- Closes the top of a tractor's steering head over greased bearings, and carries the magnetic encoder that reads the kingpin's angle.
- Datum: the head tube's top face.
- Tube: 104 mm outside, 79.96 mm bore; four M5 threads on a 92 mm circle, at 45° to the tractor's axes. A nut in the bore ends 7 mm below the face, and the kingpin, 45 mm across, 3.95 mm below it.
- Magnet on the kingpin: 15 mm over corners, top 2 mm above the face.
- Encoder: flange 50 mm across and 3 mm thick, two M4 × 10 screws 40 mm apart, spigot 19.8 × 4 mm pointing down. It wants about 2 mm to the magnet and to be centred within 0.2 mm.
- The part must not disturb the magnet's field.
- 40 a year; inside a dry console.

The encoder's gap sets the thickness. The magnet stands 2 mm above the tube, the gap takes 2 mm and the spigot 4, so the flange is 8 mm thick. The encoder reads a field, so the cap is aluminium. 6061-T6 turns well and holds the M4 threads.

Centring comes from two turned fits. A register 3 mm long and 79.86 mm across enters the tube with 0.05 mm of play each way, and the 20 mm bore takes the encoder's spigot with 0.1. Together that is 0.15 mm, within the 0.2 allowed. The register stays 4 mm clear of the nut and 0.95 mm clear of the kingpin's end, which turns under it, so it can't be much longer. Its edge has a lead for assembly.

The flange matches the tube's 104 mm and has four 5.5 mm holes. The M4 threads lie over the register, where the cap is 11 mm thick. The 20 mm bore clears the magnet's corners by 2.5 mm.

CAD program (CadQuery, mm):

```python
"""Head cap."""

import cadquery as cq

CLEAR = {3: 3.4, 4: 4.5, 5: 5.5, 6: 6.6, 8: 9, 10: 11, 12: 13.5, 16: 17.5}  # clearance holes of metric screws
SIDES = (-1, 1)
CAP_SCREWS = (46, 45, 360, 4)  # radius, first angle, span, count
ENCODER_SCREW = 20

CAP = [(39.2, -3), (39.93, -2.2), (39.93, 0), (52, 0), (52, 7), (51, 8)]
CAP_BORE = 20

cap = (
    cq.Workplane("XZ")
    .polyline([(CAP_BORE / 2, -3), *CAP, (CAP_BORE / 2, 8)])
    .close()
    .revolve(360, (0, 0, 0), (0, 1, 0))
)
cap = (
    cap.faces(">Z")
    .workplane(origin=(0, 0, 0))
    .polarArray(*CAP_SCREWS)
    .hole(CLEAR[5])
)
cap = (
    cap.faces(">Z")
    .workplane(origin=(0, 0, 0))
    .pushPoints([(s * ENCODER_SCREW, 0) for s in SIDES])
    .hole(4)
)

result = cap
```
